A folding exercise machine has a seat rail that swings up through 87 degrees for storage. At its hinge the rail ends in a steel cross tube, 60 mm outside, 2 mm wall and 100 mm long. The tube sits in a fork 106 mm wide inside. A steel sleeve, 14 mm across, is clamped between the fork's sides and doesn't turn.

One bush at each end of the tube has to centre it on the sleeve and keep it off the fork. With a heavy rider pushing the pedals, each bush carries about 550 N. The hinge moves a few times a day, must not squeak, and gets no grease. The fork is painted. We use 20,000 bushes a year.

The bush fills the step from a 14 mm sleeve to a 56 mm tube bore. As a solid plug it would be thick and would sink in moulding, so I core it into two rings joined by a flange, with walls of 2.4 to 3 mm. PA6 nylon runs dry on steel. The bore is drafted, so it bears first at the flange. Even on the flange's 2.7 mm alone, the 550 N is 550 / (14 x 2.7) = 14.6 MPa, well under the 40 MPa or so at which damp PA6 yields.

The inner ring is 12 mm deep. Its bore is 14.3 mm at the flange and opens to 14.6 mm, for the core's draft. The outer ring, 8 mm deep and up to 55.5 mm across, slips into the tube.

The flange is 60 mm across, level with the tube, and 2.7 mm thick. Two flanges and the tube make 105.4 mm in the 106 mm fork, so nylon, not the tube's end, slides on the paint, with 0.6 mm of play.

CAD program (OpenSCAD, mm):

```openscad
// Pivot bush.

$fn = 96;

PIVOT_D = 60;
HINGE_D = 14; // outside of the fixed sleeve that the bush turns on

r = PIVOT_D / 2;

// A body of revolution about z from corners [r, z].
module turned(profile) {
    rotate_extrude()
        polygon(profile);
}

turned([
    [HINGE_D / 2 + 0.3, -12],
    [10, -12],
    [10.2, 0],
    [r - 5, 0],
    [r - 4.8, -8],
    [r - 2.35, -8],
    [r - 2.25, 0],
    [r, 0],
    [r, 2.7],
    [HINGE_D / 2 + 0.15, 2.7],
]);
```
